- Lets one hand drive a tailstock's feed screw. Datum: the hub's front face, which runs against an 18 mm bush flange.
- Shaft: 9.97 mm, with a flat 4.2 mm from its axis. An M5 x 12 socket screw, 7 mm behind the datum, must bear on it. The key needs a way in.
- A thin nut, 16 across flats and 5 high, seats on the hub 16.5 mm behind the datum. The shaft ends at 22.5.
- In front: a cap 38.5 across, 1 mm away, and the body's flat end 9.5 mm away. Fingers must not be pinched there.
- Nothing may reach more than 55 mm from the axis.
- Hand force up to 30 N in use must give at least 0.94 N·m; 5 N·m if abused.
- 3,000 a year, with a small tooling budget.

30 N has to give 0.94 N·m, so the radius must exceed 31 mm. The wheel is 78 mm across, giving 1.17 N·m and staying well inside the 55 mm limit.

Turning it from bar would cut away about three quarters of the metal, and a pressure die costs too much here. It is gravity die-cast in A356, with only the hub machined. The die parts on the rim's crown, and the faces have 3 degrees of draft.

The rim is about 11.6 mm wide and set back, its front edge 10.7 behind the datum. That leaves 20 mm to the body for fingers. Its back is almost level with the shaft's end, which stands out by only 0.2.

Three spokes, 9.5 wide, taper from 10 mm thick at the hub to 4 at the rim. The M5 hole lies midway between two of them, and its key passes in front of the rim.

The part in FreeCAD (millimetres):

```python
"""Handwheel."""

import FreeCAD as App
import Part
from FreeCAD import Vector
import math

EDGE = 0.5
BUSH_ID = 10
WHEEL_D, RIM_W, RIM_T, RIM_AT, RIM_R, DRAFT = 78, 12, 7.5, 16.5, 2.5, 3
HUB_D, HUB_L, HUB_EDGE, BAND_D, BAND_L = 28.5, 16.5, 3, 24.5, 3.5
SPOKES, SPOKE_W, SPOKE_TIP_T, SPOKE_R = 3, 9.5, 3.5, 1.5
HUB_THREAD = 5
HUB_SCREW_AT = 7
DISH = [(HUB_D / 2 - 1, HUB_L - HUB_EDGE), (WHEEL_D / 2 - RIM_T, RIM_AT)]  # the spokes' backs, from hub to rim

ORIGIN, Z_AXIS = Vector(0, 0, 0), Vector(0, 0, 1)


def polygon_face(points):
    return Part.Face(Part.makePolygon(points + points[:1]))


def make_rim():
    inner, draft = WHEEL_D / 2 - RIM_T, math.radians(DRAFT)
    center = Vector(WHEEL_D / 2 - RIM_W / 2, 0, RIM_AT)
    along = Vector(math.sin(draft), 0, math.cos(draft))  # up the drafted inner wall
    inward = Vector(math.cos(draft), 0, -math.sin(draft))  # from the wall into the rim

    # rounding between the inner wall and the rim's round section
    across = RIM_R - (center.x - inner) * math.cos(draft)
    reach = RIM_W / 2 - RIM_R
    offset = inward * across + along * math.sqrt(reach**2 - across**2)
    round_center = center + offset
    outward = offset * (1 / reach)
    wall_end = round_center - inward * RIM_R
    round_mid = round_center + (outward - inward).normalize() * RIM_R
    round_end = center + outward * (RIM_W / 2)
    low_wall_end, low_round_mid, low_round_end = [
        Vector(p.x, 0, 2 * RIM_AT - p.z) for p in (wall_end, round_mid, round_end)
    ]

    corner = Vector(inner, 0, RIM_AT)
    profile = Part.Wire([
        Part.LineSegment(corner, wall_end).toShape(),
        Part.Arc(wall_end, round_mid, round_end).toShape(),
        Part.Arc(round_end, Vector(WHEEL_D / 2, 0, RIM_AT), low_round_end).toShape(),
        Part.Arc(low_round_end, low_round_mid, low_wall_end).toShape(),
        Part.LineSegment(low_wall_end, corner).toShape(),
    ])
    return Part.Face(profile).revolve(ORIGIN, Z_AXIS, 360)


def make_wheel_blank():
    hub, inner, lean = HUB_D / 2, WHEEL_D / 2 - RIM_T, math.tan(math.radians(DRAFT))

    # drafted openings between the spokes
    ring = polygon_face([
        Vector(0, hub - RIM_AT * lean, 0),
        Vector(0, inner + EDGE + RIM_AT * lean, 0),
        Vector(0, inner + EDGE, RIM_AT),
        Vector(0, hub, RIM_AT),
    ]).revolve(ORIGIN, Z_AXIS, 360)
    spoke = polygon_face([
        Vector(-SPOKE_W / 2, 0, RIM_AT),
        Vector(RIM_AT * lean - SPOKE_W / 2, 0, 0),
        Vector(SPOKE_W / 2 - RIM_AT * lean, 0, 0),
        Vector(SPOKE_W / 2, 0, RIM_AT),
    ]).extrude(Vector(0, WHEEL_D / 2, 0))
    windows = ring.cut([spoke.rotated(ORIGIN, Z_AXIS, 360 / SPOKES * k) for k in range(SPOKES)])
    windows = windows.makeFillet(SPOKE_R, [e for e in windows.Edges if e.BoundBox.ZLength > 1])

    # hub with its turned band, and dished web
    profile = [(0, 0), (BAND_D / 2, 0), (BAND_D / 2, BAND_L), (hub, BAND_L), (inner + 1, RIM_AT - SPOKE_TIP_T),
               (inner + 1, RIM_AT), *reversed(DISH), (DISH[0][0] - HUB_EDGE, HUB_L), (0, HUB_L)]
    wheel = polygon_face([Vector(x, 0, z) for x, z in profile]).revolve(ORIGIN, Z_AXIS, 360)
    wheel = wheel.cut(windows)
    return wheel.fuse(make_rim()).removeSplitter()


wheel = make_wheel_blank()
wheel = wheel.cut(Part.makeCylinder(BUSH_ID / 2, HUB_L))
wheel = wheel.cut(Part.makeCylinder(HUB_THREAD / 2, HUB_D / 2, Vector(0, 0, HUB_SCREW_AT), Vector(0, -1, 0)))

result = wheel.removeSplitter()
Part.show(result)
```
